Datum: servo base z = 0, case centre x = y = 0, in mm.

- Body of a radio-control servo; carries motor, potentiometer and gears.
- Case 20 x 40.5 at most; covers join at z = 2.6 and 22.1. Four 2 mm screws pass at (±7.3, ±17.5).
- Motor, y = -10.5: 16 across, face at z = 21.2, nose 5 x 0.8, M1.6 holes at x = ±5, clocking hole 1.5 at (3.5, -15). Its 3.5 mm pinion ends at z = 24.2.
- Gear pins, 1.5: y = -1.35, foot at z = 20.4; y = -10.5, foot at z = 25.2. The top case holds their upper ends.
- First gear, 16 across, on the first pin at z = 22.7 to 23.6, meshes with the motor pinion.
- Second gear's hollow: 7.4 across, z = 23.9 to 28.1.
- Bearing, bore 6, width 3: y = 9.9, from z = 24.2. Potentiometer below: flange z = 19.7, bush 4, shaft 3 reaching above the bearing. Its 2 x 5 screw, at y = 16.9, comes from below through an ear 0.8 thick.
- Amplifier board, 17.1 wide, z = 3.2 to 4, lies on the bottom cover's ledge and is kept down from above.
- The lead's grommet sits in the end wall at +y, in a notch 6 wide at its top, z = 5.8, and open at the lower seam.
- A seam ring of 0.6 cord at each cover, squeezed to 0.48.
- Gear centres within 0.03; 60 N on the last mesh.
- -20 to 60 °C, damp. 50,000 a year.

Every gear axis starts here, so the material must not move with damp: PBT-GF30, injection moulded, with 0.5° of draft. Both pin holes and the bearing's stub are formed in one mould half, so that their spacing doesn't depend on how the halves close. The motor's pilot lies under the dome and is cored from the other half, so the first mesh does depend on it: the mould needs taper locks that keep the pilot within 0.03 of its distance from the first pin.

A 1.2 mm deck at z = 21.2 to 22.4 divides gears from electrics. The motor's nose enters a 5.02 mm pilot, and a peg fits its clocking hole.

The second pin stands on the motor's own axis, above a pinion that must stay free. A dome 6.6 mm across bridges the pinion and narrows to a tower that holds 2.85 mm of the pin, inside the gear's 7.4 mm hollow. One side of the dome is open, so the first gear can slide in and reach the pinion.

The bearing's inner ring slips on a 5.98 mm stub. The stub is hollow for the potentiometer's shaft, and its shoulder is flatted where the first gear passes.

CAD program (build123d, mm):

```python
"""Middle case."""

from math import radians, tan
from build123d import *

WIDTH, LENGTH, CORNER = 20, 40.5, 1.5  # at the upper seam; the case narrows from there to its base
WALL = 1.1
DRAFT = 0.5
SEAM_GAP = 0.1  # the rims stay this far apart; the corner posts take the screws' force
SEAM_BREAK = 0.15
SPIGOT_PLAY = 0.05  # a side
LIP = 0.9
LIP_NOTCH = 4
LEAD_IN = 0.3
ROOT_R = 0.35  # inside corners of the mouldings
CORD, CORD_ROOM, REBATE_LAND = 0.6, 0.48, 0.4  # seam rings, squeezed 20%
LOWER_SEAM = 2.6
LEDGE = 3.2
COVER_TOP = 4
UPPER_SEAM = 22.1
DECK_UNDER, DECK_TOP, DECK_LIP = 21.2, 22.4, 23.4
SCREW_X, SCREW_Y = 7.3, 17.5
SCREW_D = 2
SCREW_CLEAR, SCREW_PILOT, SCREW_WAIST = 2.15, 1.7, 11
POST_R, POST_OPEN = 2, 0.8
SCREW_PLACES = [(sx * SCREW_X, sy * SCREW_Y) for sy in (-1, 1) for sx in (-1, 1)]
IDLER_CENTRES, OUTPUT_CENTRES = 9.15, 11.25  # each within 0.03
STAGES = [  # module, teeth of pinion and wheel, centres, the pinion's profile shift and the wheel's addendum in modules, backlash
    (0.3, 9, 53, IDLER_CENTRES, 0.35, 0.1, 0.07),  # at stall: 1.6 N on a tooth, 13 MPa in the pinion's root and 20 in the wheel's
    (0.35, 9, 44, IDLER_CENTRES, 0.3, 0.2, 0.07),  # 8 N, 24 and 38 MPa
    (0.5, 8, 28, IDLER_CENTRES, 0.3, 0.9, 0.05),  # 28 N, 34 and 37 MPa
    (0.6, 10, 27, OUTPUT_CENTRES, 0.45, 0.8, 0.07),  # 60 N, 40 MPa, and 57 in the glass-filled output wheel
]
OUTPUT_Y = 9.9
CENTRE_Y = OUTPUT_Y - OUTPUT_CENTRES
MOTOR_Y = CENTRE_Y - IDLER_CENTRES
PIN_D = 1.5
CENTRE_PIN_Z = 20.4
SECOND_PIN_Z = 25.2
PIN_BOSS_D = 3.4
PIN_LEAD_IN = 0.15
PIN_FLOOR = 0.9
THRUST_GAP = 0.05
GEAR1_Z = 22.7
GEAR2_Z = 23.9
HAT_ROOM = 4.2
DOME_D, DOME_UNDER, DOME_TOP, DOME_ROOM_D, DOME_OPEN = 6.6, 24.5, 25.6, 4.4, 0.7  # carries the second pin over the motor's pinion
OUTPUT_Z = 24.2
BEARING_BORE = 6
BEARING_WIDTH = 3
JOURNAL_PLAY = 0.02
BEARING_SHOULDER_D = 6.9
MOTOR_D = 16
MOTOR_NOSE_D = 5
MOTOR_PLAY = 0.02
MOTOR_SCREW_X = 5
MOTOR_SCREW_CLEAR = 1.8
PEG_AT = (3.5, -4.5)
PEG_D = 1.4
PEG_LENGTH = 1.6
CRADLE_PLAY, CRADLE_THICK, CRADLE_END, CRADLE_WING_Y = 0.1, 1.1, 13.5, -5
POT_Z = 19.7
POT_BUSH_D = 4
POT_BUSH = 3
POT_SHAFT_D = 3
POT_EAR_Y, POT_EAR_THICK, POT_SCREW_LENGTH, POT_BOSS_D = 7, 0.8, 5, 3.7
POT_PLAY = 0.1
BOARD_THICK = 0.8
BOARD_TOP = LEDGE + BOARD_THICK
RIB_THICK, RIB_X, RIB_YS, BOARD_PLAY = 0.9, 8, (1.5, 11), 0.2
NOTCH_WIDTH = 6
NOTCH_TOP = 5.8
NOTCH_DRAFT = 3
ON_BASE = (Align.CENTER, Align.CENTER, Align.MIN)
HANGING = (Align.CENTER, Align.CENTER, Align.MAX)


def level(z):
    return Plane.XY.offset(z)


def spread(height):
    """How far a drafted wall leans over that height."""
    return height * tan(radians(DRAFT))


WAIST = UPPER_SEAM - SEAM_BREAK  # where the middle case is widest
FOOT = spread(WAIST - LOWER_SEAM - SEAM_GAP)  # the case is this much smaller a side at the lower seam
POT_BOSS_TOP = POT_Z - POT_EAR_THICK + POT_SCREW_LENGTH
STUB_TOP = OUTPUT_Z + BEARING_WIDTH - 0.1


def case_outline(inset=0.0, corner=None):
    return RectangleRounded(WIDTH - 2 * inset, LENGTH - 2 * inset, corner or CORNER - inset)


def inner_outline(inset):
    return case_outline(WALL + inset, CORNER / 2 - 0.15)


def corner_posts(radius, mode=Mode.SUBTRACT, places=SCREW_PLACES):
    """Rounded squares that reach from the screws out into the corners."""
    with Locations([(x + radius * x / abs(x), y + radius * y / abs(y)) for x, y in places]):
        RectangleRounded(4 * radius, 4 * radius, radius, mode=mode)


def room_outline(inset, post_r):
    """What the walls and the four corner posts leave free."""
    half_x, half_y = WIDTH / 2 - inset, LENGTH / 2 - inset
    with BuildSketch() as room:
        Rectangle(2 * half_x, 2 * half_y)
        corner_posts(post_r)
        fillet([v for v in room.vertices() if abs(v.X) > half_x - 0.01 or abs(v.Y) > half_y - 0.01], 0.5)
    return room.sketch


def tip_radius(stage, wheel=True):
    module, pinion_teeth, wheel_teeth, _, shift, addendum, _ = STAGES[stage]
    return module * (wheel_teeth / 2 + addendum if wheel else pinion_teeth / 2 + 1 + shift)


def circle_at(part, z, d):
    """The circular edge at that height whose diameter is nearest d."""
    circles = part.edges().filter_by(GeomType.CIRCLE).filter_by_position(Axis.Z, z - 0.01, z + 0.01)
    return min(circles, key=lambda edge: abs(2 * edge.radius - d))


def notch_outline(grow=0.0, bottom=LOWER_SEAM):
    """The grommet's notch, seen from the cable end."""
    top, half = NOTCH_TOP + grow, NOTCH_WIDTH / 2 + grow
    foot = half + (top - bottom) * tan(radians(NOTCH_DRAFT))
    with BuildSketch() as notch:
        Polygon((-foot, bottom), (foot, bottom), (half, top), (-half, top), align=None)
        fillet(notch.vertices().group_by(Axis.Y)[-1], 1 + grow)
    return notch.sketch


def dome_room():
    """The motor's pilot hole and, above it, the room of its pinion."""
    with BuildPart() as room:
        with Locations((0, MOTOR_Y, DECK_UNDER)):
            Cylinder((MOTOR_NOSE_D + MOTOR_PLAY) / 2, DECK_TOP - DECK_UNDER, align=ON_BASE)
            Cone(MOTOR_NOSE_D / 2 + LEAD_IN, MOTOR_NOSE_D / 2, LEAD_IN, align=ON_BASE)
        with Locations((0, MOTOR_Y, DECK_TOP)):
            Cone((MOTOR_NOSE_D + MOTOR_PLAY) / 2, DOME_ROOM_D / 2, DOME_UNDER - DECK_TOP, align=ON_BASE)
    return room.part


rim = LOWER_SEAM + SEAM_GAP
cradle_r = MOTOR_D / 2 + CRADLE_PLAY
tower_top = GEAR2_Z + HAT_ROOM - THRUST_GAP
journal_r = (BEARING_BORE - JOURNAL_PLAY) / 2
with BuildPart() as case:
    with BuildSketch(level(WAIST)):
        case_outline()
    extrude(amount=rim - WAIST, taper=DRAFT)
    with BuildSketch(level(WAIST)):
        case_outline()
    extrude(amount=SEAM_BREAK, taper=45)
    with BuildSketch(level(UPPER_SEAM)):  # spigot that sets the top case
        inner_outline(SPIGOT_PLAY)
    extrude(amount=DECK_LIP - UPPER_SEAM)
    chamfer(case.edges().group_by(Axis.Z)[-1], 0.2)
    extrude(level(DECK_TOP) * room_outline(WALL + LIP, POST_R), amount=DECK_LIP - DECK_TOP, mode=Mode.SUBTRACT)  # gear deck
    with Locations((0, CENTRE_Y, DECK_TOP)):  # its lip is eased beside the first wheel
        Cylinder(tip_radius(0) + 0.22, DECK_LIP - DECK_TOP, align=ON_BASE, mode=Mode.SUBTRACT)
    with BuildSketch(level(UPPER_SEAM + CORD)):  # and above the seam ring it is left out, there and beside the screws
        with Locations((0, CENTRE_Y)):
            Rectangle(WIDTH, LIP_NOTCH)
        corner_posts(POST_OPEN, Mode.ADD)
    extrude(amount=DECK_LIP - UPPER_SEAM, mode=Mode.SUBTRACT)

    with BuildSketch(level(rim)):  # room for motor and electrics
        inner_outline(FOOT)
    extrude(amount=COVER_TOP - rim, mode=Mode.SUBTRACT)
    room = level(DECK_UNDER) * room_outline(WALL + FOOT + spread(DECK_UNDER - COVER_TOP), POST_R)
    extrude(room, amount=COVER_TOP - DECK_UNDER, taper=-DRAFT, mode=Mode.SUBTRACT)
    fillet(case.edges().filter_by_position(Axis.Z, DECK_UNDER - 0.01, DECK_UNDER + 0.01), ROOT_R)
    with BuildSketch(level(rim)):
        case_outline(REBATE_LAND + FOOT)
    extrude(amount=CORD_ROOM - SEAM_GAP, mode=Mode.SUBTRACT)
    with BuildSketch(level(DECK_UNDER)):  # cradle between motor and potentiometer
        with Locations((0, MOTOR_Y)):
            Circle(cradle_r + CRADLE_THICK)
        with Locations((0, CRADLE_WING_Y)):
            Rectangle(WIDTH, LENGTH, align=(Align.CENTER, Align.MAX), mode=Mode.SUBTRACT)
            Rectangle(WIDTH - WALL, CRADLE_THICK)
        with Locations((0, MOTOR_Y)):
            Circle(cradle_r, mode=Mode.SUBTRACT)
    extrude(amount=CRADLE_END - DECK_UNDER, taper=DRAFT)
    with BuildSketch(level(DECK_UNDER)):  # boss round the centre pin's foot
        with Locations((0, CENTRE_Y)):
            Circle(PIN_BOSS_D / 2)
        with Locations((0, MOTOR_Y)):
            Circle(cradle_r + CRADLE_THICK / 2, mode=Mode.SUBTRACT)
    extrude(amount=CENTRE_PIN_Z - PIN_FLOOR - DECK_UNDER)
    with Locations((PEG_AT[0], MOTOR_Y + PEG_AT[1], DECK_UNDER)):  # the motor's peg
        Cone(PEG_D / 2 - 0.1, PEG_D / 2, PEG_LENGTH, align=HANGING)
    chamfer(circle_at(case, DECK_UNDER - PEG_LENGTH, PEG_D), 0.2)
    with BuildSketch(level(BOARD_TOP + BOARD_PLAY)):  # ribs that keep the board on its ledge
        with Locations([(side * (RIB_X + 0.6), y) for side in (-1, 1) for y in RIB_YS]):
            Rectangle(1.2, RIB_THICK)
    extrude(amount=DECK_UNDER - BOARD_TOP, taper=-DRAFT)
    with BuildSketch(Plane.XZ.offset(-LENGTH / 2)):  # grommet's notch
        add(notch_outline())
    extrude(amount=WALL + 0.5, both=True, mode=Mode.SUBTRACT)

    with Locations((0, MOTOR_Y, DECK_TOP)):  # dome over the pinion, open toward the first gear
        Cone(DOME_D / 2, DOME_D / 2 - 0.06, DOME_TOP - DECK_TOP, align=ON_BASE)
    with BuildSketch(level(DECK_TOP)):
        with Locations((0, MOTOR_Y + DOME_OPEN)):
            Rectangle(DOME_D + 1, DOME_D, align=(Align.CENTER, Align.MIN))
    extrude(amount=DOME_TOP - DECK_TOP, taper=-DRAFT, mode=Mode.SUBTRACT)
    with Locations((0, MOTOR_Y, DOME_UNDER)):
        Cone(DOME_ROOM_D / 2, PIN_BOSS_D / 2, tower_top - DOME_UNDER, align=ON_BASE)
    add(dome_room(), mode=Mode.SUBTRACT)
    with Locations((0, CENTRE_Y, DECK_TOP)):  # pad under the first gear
        Cylinder(PIN_BOSS_D / 2, GEAR1_Z - THRUST_GAP - DECK_TOP, align=ON_BASE)
    for y, mouth, floor in ((CENTRE_Y, GEAR1_Z - THRUST_GAP, CENTRE_PIN_Z), (MOTOR_Y, tower_top, SECOND_PIN_Z)):  # pin holes
        with Locations((0, y, mouth)):
            CounterSinkHole(PIN_D / 2, PIN_D / 2 + PIN_LEAD_IN, mouth - floor, 90)
    with Locations([(side * MOTOR_SCREW_X, MOTOR_Y, DECK_UNDER) for side in (-1, 1)]):
        Cylinder(MOTOR_SCREW_CLEAR / 2, DECK_TOP - DECK_UNDER, align=ON_BASE, mode=Mode.SUBTRACT)

    with Locations((0, OUTPUT_Y, DECK_TOP)):  # ribs that brace the stub
        Box(WIDTH - 2 * WALL - LIP, RIB_THICK, DECK_LIP - DECK_TOP - 0.2, align=ON_BASE)
    with BuildSketch(Plane.XZ.offset(-OUTPUT_Y)):  # stub of the lower bearing, and under the deck the potentiometer's seat
        Polygon((0, POT_Z), (BEARING_SHOULDER_D / 2, POT_Z), (BEARING_SHOULDER_D / 2 + 0.04, WAIST), (BEARING_SHOULDER_D / 2, OUTPUT_Z), (journal_r, OUTPUT_Z),
                (journal_r, STUB_TOP - LEAD_IN), (journal_r - LEAD_IN, STUB_TOP), (0, STUB_TOP), align=None)
    revolve(axis=Axis((0, OUTPUT_Y, 0), (0, 0, 1)))
    with Locations((0, OUTPUT_Y - journal_r - 0.03, DECK_TOP)):  # its shoulder is flatted where the first gear passes
        Box(BEARING_BORE, 1, OUTPUT_Z - DECK_TOP, align=(Align.CENTER, Align.MAX, Align.MIN), mode=Mode.SUBTRACT)
    with Locations(Location((0, OUTPUT_Y, POT_Z), (180, 0, 0))):  # potentiometer's pilot
        CounterSinkHole((POT_BUSH_D + POT_PLAY) / 2, POT_BUSH_D / 2 + LEAD_IN, POT_BUSH + 0.2, 90)
    with Locations((0, OUTPUT_Y, POT_Z + POT_BUSH)):
        Cone(POT_SHAFT_D / 2 + 0.3, POT_SHAFT_D / 2 + 0.2, STUB_TOP - POT_Z - POT_BUSH, align=ON_BASE, mode=Mode.SUBTRACT)
    with BuildSketch(level(POT_Z)):  # boss of the potentiometer's screw, joined to the end wall
        with Locations((0, OUTPUT_Y + POT_EAR_Y)):
            Circle(POT_BOSS_D / 2)
            Rectangle(POT_BOSS_D, LENGTH / 2 - WALL / 2 - OUTPUT_Y - POT_EAR_Y, align=(Align.CENTER, Align.MIN))
    extrude(amount=DECK_UNDER - POT_Z)
    with Locations((0, OUTPUT_Y + POT_EAR_Y, DECK_TOP)):
        Cone(POT_BOSS_D / 2, POT_BOSS_D / 2 - 0.05, POT_BOSS_TOP - DECK_TOP, align=ON_BASE)
    with Locations(Location((0, OUTPUT_Y + POT_EAR_Y, POT_Z), (180, 0, 0))):
        CounterSinkHole(SCREW_PILOT / 2, SCREW_D / 2 + 0.05, POT_BOSS_TOP - POT_Z, 90)
    with Locations([(x, y, SCREW_WAIST) for x, y in SCREW_PLACES]):  # screw holes, cored from both ends
        Cone(SCREW_CLEAR / 2, SCREW_CLEAR / 2 + spread(DECK_LIP - SCREW_WAIST), DECK_LIP - SCREW_WAIST, align=ON_BASE, mode=Mode.SUBTRACT)
        Cone(SCREW_CLEAR / 2 + spread(SCREW_WAIST - COVER_TOP), SCREW_CLEAR / 2, SCREW_WAIST - COVER_TOP, align=HANGING, mode=Mode.SUBTRACT)

result = case.part
```
